One side of an operator's console, 50 a year, has to close and join its folded 2 mm sheets and stand on a plinth whose top is 20 mm above the floor. As (depth from the back, height) in mm, the sheets' centre lines run: front (240, 21), (330, 150), (260, 660), (260, 1,090), (330, 1,235); screen face (345, 1,240), (240, 1,665), (150, 1,665); back (147, 1,660), (110, 1,180), (12, 1,180), (12, 21). A 50 x 10 mm bar behind the keyboard shelf also ends here, 254 mm deep and centred 820 mm up. The back comes off: it is screwed to three lugs of 25 x 25 x 10 mm, welded to the inside of each side. Someone may lean on the top with 500 N, shared by two sides.

The sheets bend in six places, and a flat side plate can follow them all with one laser cut. It needs no folds of its own if it is thick enough to keep its edge straight, so it is 5 mm S235, which welds readily to the front, the screen face and the plinth.

The outline runs about 7 mm outside the sheets, except at the foot and along the front's top slope, where the margin grows to 18 mm as the outline runs out to the screen face. That gives the welder an edge to set the sheets against and room for the seam, and it hides small errors in the folds. Corners are rounded to 3 mm for hands and paint.

Strength is ample. Half of 500 N at 1.65 m gives 412 Nm at the foot, where the plate is 246 mm deep: 412,000 / (5 x 246² / 6) = 8 MPa. The foot edge is straight and sits flat on the plinth.

The part in OpenSCAD (millimetres):

```openscad
// Console cheek, drawn flat: x is minus the depth from the back, y the height above the floor, z the thickness.

$fn = 96;

CHEEK_T = 5;
PLINTH_T = 20;
CHEEK = [
    [-250, PLINTH_T], [-339, 148], [-268, 660], [-268, 1088], [-354, 1238],
    [-246, 1673], [-140, 1673], [-103, 1188], [-4, 1188], [-4, PLINTH_T]
];

// A polygon through corner points, rounded by one radius.
module rounded_polygon(points, radius) {
    offset(r = radius) offset(delta = -radius)        // outer corners
        offset(r = -radius) offset(delta = radius)    // inner corners
            polygon(points);
}

module console_cheek() {
    linear_extrude(CHEEK_T)
        rounded_polygon(CHEEK, 3);
}

console_cheek();
```
